Central body of a hand tap that pierces and shuts a refrigerant can. Heights are from the can end.

- Can: male 1/2-16 ACME boss, 6 mm high or more. It presses a 12.7 × 2 mm gasket whose free face lies at 5.5 mm.
- Stem, shut: 2 mm needle, then a 58° cone that is 3.5 mm across at 12.5 mm. M7 × 0.75 thread from 19.8 to 30.7 mm. Lands of 7.44 mm, with an O-ring of 1.5 mm cord in a 5.1 mm groove centred at 33.9 mm. It rises 5.25 mm to open.
- Nut: M11 × 1 female, 5 mm of thread; its cap rests on the body at 41.5 mm.
- Outlet tube: 8.4 mm outside, 3 mm bore, square to the axis at 21.25 mm; its end lies 4.2 mm from the axis. Brazed in.
- Gas at 15 bar, walls good for 22.5. Seat thrust 1.45 kN.
- 50,000 a year, at low cost.

The body holds gas, guides the stem and carries the nut and the outlet tube, so I turn it from C360 brass hexagon bar and mill the port.

- **Bar:** 16 mm across flats. The gasket's 13.2 mm undercut then has 1.25 mm of wall in the 15.7 mm round foot; at 22.5 bar that sees 12 MPa.
- **Valve bore:** 3.5 mm throat, 60° seat, M7 thread, then a 7.5 mm seal bore. Apart from the chamber, each step is wider towards the neck, so one chucking cuts them all in line. The seat is 2° wider than the stem's cone, which makes first contact at the throat's edge.
- **Chamber:** 7.4 mm across, from 17.5 to 23.5 mm. It gives the thread a run-out and the gas a way round the stem to the port.
- **Seal bore:** plain up to 40.6 mm, past the ring's highest position, then a 60° lead-in.
- **Port socket:** 8.5 mm, giving 0.1 mm of play for filler. At 3.8 mm deep it leaves 0.5 mm before the chamber.
- **Neck:** a relief ends the M11 thread, over 1.05 mm of wall.

The model, in FreeCAD:

```python
"""Body."""

import FreeCAD as App
import Part
from FreeCAD import Vector
from math import ceil, copysign, cos, radians, sin, tan

ACME_PITCH, ACME_ANGLE, ACME_FLAT = 25.4 / 16, 29, 0.58
SOCKET_D, SOCKET_ROOT = 11.15, 12.95
HEX_AF, HEX_FACE_D = 16, 15.7  # the bar, and the circle that its corners are chamfered to
EDGE = 0.3
RELIEF_W = 1.5  # the threads of neck and nut end in a relief rather than run out
DRILL_POINT = 140
INLET_DEPTH = 7.5
UNDERCUT_D = 13.2
UNDERCUT_W = 2.5
BOSS_L, HEX_TOP, BODY_L = 10.5, 32, 41.5  # the neck's end lies in the nut
NECK_D = 11
NECK_RELIEF_D = 9.6
NECK_RELIEF_Z = 33.2
NECK_FLANK = 0.5
THROAT_D, SEAT_D, SEAT_Z, SEAT_ANGLE = 3.5, 5.8, 12.5, 60  # the seat is a cone that rises from the throat
CHAMBER_D, CHAMBER_Z0, CHAMBER_Z1 = 7.4, 17.5, 23.5  # the side port opens into it
DRIVE_D = 7
DRIVE_PITCH = 0.75
SEAL_BORE, SEAL_Z, FLOOR_ANGLE, LEAD_IN_D, LEAD_IN_ANGLE = 7.5, 30, 140, 8.5, 60
PORT_D = 8.5
PORT_DEPTH = 3.8
PORT_BORE = 3


def rise(d0, d1, angle=90):
    """Length of a cone of that included angle between two diameters."""
    return abs(d1 - d0) / 2 / tan(radians(angle / 2))


HEX_D = HEX_AF / cos(radians(30))
DRIVE_CORE = DRIVE_D - DRIVE_PITCH
PORT_Z = (BOSS_L + HEX_TOP) / 2
DRIVE_END = SEAL_Z - rise(DRIVE_D, SEAL_BORE, FLOOR_ANGLE)
SEAT_TOP = SEAT_Z + rise(THROAT_D, SEAT_D, SEAT_ANGLE)
CORE_Z = SEAT_TOP + rise(SEAT_D, DRIVE_CORE, DRILL_POINT)
SOCKET_MOUTH = [(UNDERCUT_D, 0), (SOCKET_D, rise(SOCKET_D, UNDERCUT_D))]
BODY_FOOT = [(HEX_FACE_D - 2 * EDGE, 0), (HEX_FACE_D, EDGE), (HEX_FACE_D, BOSS_L), (HEX_D, BOSS_L + rise(HEX_FACE_D, HEX_D))]
BODY_NECK = [(HEX_D, HEX_TOP - rise(HEX_FACE_D, HEX_D)), (HEX_FACE_D, HEX_TOP), (NECK_D, HEX_TOP),
             (NECK_D, BODY_L - rise(NECK_RELIEF_D, NECK_D)), (NECK_RELIEF_D, BODY_L)]
VALVE_BORE = [(THROAT_D, 0), (THROAT_D, SEAT_Z), (SEAT_D, SEAT_TOP), (DRIVE_CORE, CORE_Z), (DRIVE_CORE, CHAMBER_Z0),
              (CHAMBER_D, CHAMBER_Z0), (CHAMBER_D, CHAMBER_Z1), (DRIVE_D, CHAMBER_Z1), (DRIVE_D, DRIVE_END)]
NECK_BORE = [(SEAL_BORE, SEAL_Z), (SEAL_BORE, BODY_L - rise(SEAL_BORE, LEAD_IN_D, LEAD_IN_ANGLE)), (LEAD_IN_D, BODY_L)]


def closed_wire(points):
    """The closed wire of straight edges through the points."""
    return Part.Wire([Part.LineSegment(a, b).toShape() for a, b in zip(points, points[1:] + points[:1])])


def section(points):
    """The closed wire through (x, z) points in the XZ plane."""
    return closed_wire([Vector(x, 0, z) for x, z in points])


def revolved(wire):
    """The solid that a half section makes around the Z axis."""
    return Part.Face(wire).revolve(Vector(0, 0, 0), Vector(0, 0, 1), 360)


def half(outline):
    """The half section of a turned outline, closed along the axis."""
    return section([(0, outline[0][1]), *[(d / 2, z) for d, z in outline], (0, outline[-1][1])])


def groove(d, top_d, z, width, edge):
    """The half section of an outside groove from top_d down to d, from z upward, its edges chamfered."""
    r = top_d / 2
    return section([(d / 2, z), (r - edge, z), (r + edge, z - 2 * edge),
                    (r + edge, z + width + 2 * edge), (r - edge, z + width), (d / 2, z + width)])


def socket(depth):
    """The half section of an ACME socket, with the undercut for its gasket."""
    return half(SOCKET_MOUTH + [(SOCKET_D, depth - UNDERCUT_W), (UNDERCUT_D, depth - UNDERCUT_W), (UNDERCUT_D, depth)])


def thread_turns(root_d, crest_d, pitch, flat, angle, start, end):
    """The groove of a right-hand thread, turn by turn from the height start to past end."""
    mouth_d = crest_d + copysign(0.1, crest_d - root_d)
    mouth = flat + abs(mouth_d - root_d) * tan(radians(angle / 2))
    profile = section([(root_d / 2, -flat / 2), (mouth_d / 2, -mouth / 2), (mouth_d / 2, mouth / 2), (root_d / 2, flat / 2)])
    helix = Part.Wire(Part.makeHelix(pitch, pitch, root_d / 2))
    turn = helix.makePipeShell([profile], True, True)
    return [turn.translated(Vector(0, 0, start + i * pitch)) for i in range(ceil((end - start) / pitch))]


def socket_turns(depth):
    return thread_turns(SOCKET_ROOT, SOCKET_D, ACME_PITCH, ACME_FLAT, ACME_ANGLE, -ACME_PITCH, depth - UNDERCUT_W + ACME_FLAT)


corners = [Vector(HEX_D / 2 * cos(radians(a)), HEX_D / 2 * sin(radians(a)), 0) for a in range(0, 360, 60)]
body = Part.Face(closed_wire(corners)).extrude(Vector(0, 0, BODY_L))
body = body.common(revolved(half(BODY_FOOT + BODY_NECK)))
body = body.cut(revolved(groove(NECK_RELIEF_D, NECK_D, NECK_RELIEF_Z, RELIEF_W, NECK_FLANK)))
body = body.cut(revolved(half(VALVE_BORE + NECK_BORE)))

# side port
port = Vector(0, -HEX_AF / 2, PORT_Z)
body = body.cut(Part.makeCylinder(PORT_D / 2, PORT_DEPTH, port, Vector(0, 1, 0)))
body = body.cut(Part.makeCylinder(PORT_BORE / 2, HEX_AF / 2, port, Vector(0, 1, 0)))

body = body.cut(revolved(socket(INLET_DEPTH)))
for turn in socket_turns(INLET_DEPTH):
    body = body.cut(turn)

result = body
Part.show(result)
```
